In the pedestal of a tape winding machine, mains parts and low-voltage wiring share a space 64.5 mm deep from front to rear wall. Part them, so that no loose wire gets across. Heights count from the floor, distances from the right end wall's inner face.

The power supply's insulated case, 33.5 mm high, begins at 61.5 mm and runs on for 87 mm. It stands 8.5 mm from the front wall and 4 mm from the rear wall. Its mains terminals stand before it, 23 mm high. The mains inlet on the end wall reaches out 27 mm with its tabs and is 58 mm high. On the low-voltage side a circuit plate hangs on the rear wall, from 35 mm onward and 41 mm up. The pedal socket's flange inside the end wall starts 69.5 mm up. Low-voltage leads hang free for up to 120 mm.

The piece goes in through the open front, after supply and inlet but before the circuit plate. It carries no load. Voltage is 100 to 240 V, and a fault must not set it alight. 200 a year.

The supply's case already insulates, so the barrier bridges from its top to the end wall. It is one strip of 1 mm flame-retardant PC, cut on a guillotine and folded twice over a hot form into a step.

The lower leg lies on the supply, held by adhesive tape, and overlaps it by 28.5 mm. But the strip alone leaves the gaps beside the case open under it. A loose wire that drops into one has some 50 mm to go to the mains terminals, 28.5 mm under the leg and 22 mm across the case's end, and a lead of 120 mm can reach them. So both gaps are stopped under the lower leg, over the case's full height of 33.5 mm, with soft flame-retardant foam glued to the case. Each piece is 25 mm long, the front one 10 mm thick and the rear one 5 mm. They are glued on before the supply goes in, as the rear gap is out of reach afterwards. The walls press them to 8.5 mm and 4 mm, so that no slit stays open.

The step is needed because the circuit plate hangs lower than the inlet's top. The riser stands 33 to 34 mm from the end wall, 6 mm from the inlet's tabs and 1 mm from the circuit plate. The upper leg passes 3 mm over the inlet and 7.5 mm under the socket's flange.

The sheet is 63.5 mm wide and ends 0.5 mm short of the front, rear and end walls, so it slides in without jamming. It is clear, and the mains wires can be seen through it.

The model, in OpenSCAD:

```openscad
// Mains barrier. With the supply's case, and foam in the gaps beside it, it shuts the inlet and all mains wires off from the low-voltage wiring.
// The foam is cut from sheet and glued to the case, so it isn't drawn here.
// X counts from the pedestal's middle, 95 mm from the end wall's inner face. Y is the height above the pedestal's underside,
// 8 mm below the floor that the brief counts from. Z runs from the strip's rear edge to its front edge.

$fn = 96;

PED_L = 200;
PED_FRONT = -35.5;
PED_REAR = 39;
PED_WALL = 5;
PED_FLOOR = 8;
SUPPLY_SIZE = [109, 52, 33.5];
BARRIER_X = [5, 61];  // it starts on the supply and steps up over the inlet
BARRIER_TOP = 69;
BARRIER_T = 1;
BARRIER_R = 2;
BARRIER_PLAY = 0.5;
BARRIER_FOOT = PED_FLOOR + SUPPLY_SIZE[2];
BARRIER_END = PED_L / 2 - PED_WALL - BARRIER_PLAY;
BARRIER_W = PED_REAR - PED_FRONT - 2 * (PED_WALL + BARRIER_PLAY);

// Points of an arc about c, from angle a to angle b
function arc(c, r, a, b, n = $fn / 4) =
    [for (i = [0:n]) let (w = a + (b - a) * i / n) c + r * [cos(w), sin(w)]];

module barrier() {
    start = BARRIER_X[0];
    step = BARRIER_X[1];
    t = BARRIER_T;
    r = BARRIER_R;
    low_bend = [step - r, BARRIER_FOOT + t + r];
    high_bend = [step + t + r, BARRIER_TOP - r];

    linear_extrude(BARRIER_W)
        polygon(concat(
            [[start, BARRIER_FOOT]],
            arc(low_bend, r + t, -90, 0),
            arc(high_bend, r, 180, 90),
            [[BARRIER_END, BARRIER_TOP], [BARRIER_END, BARRIER_TOP + t]],
            arc(high_bend, r + t, 90, 180),
            arc(low_bend, r, 0, -90),
            [[start, BARRIER_FOOT + t]]
        ));
}

barrier();
```
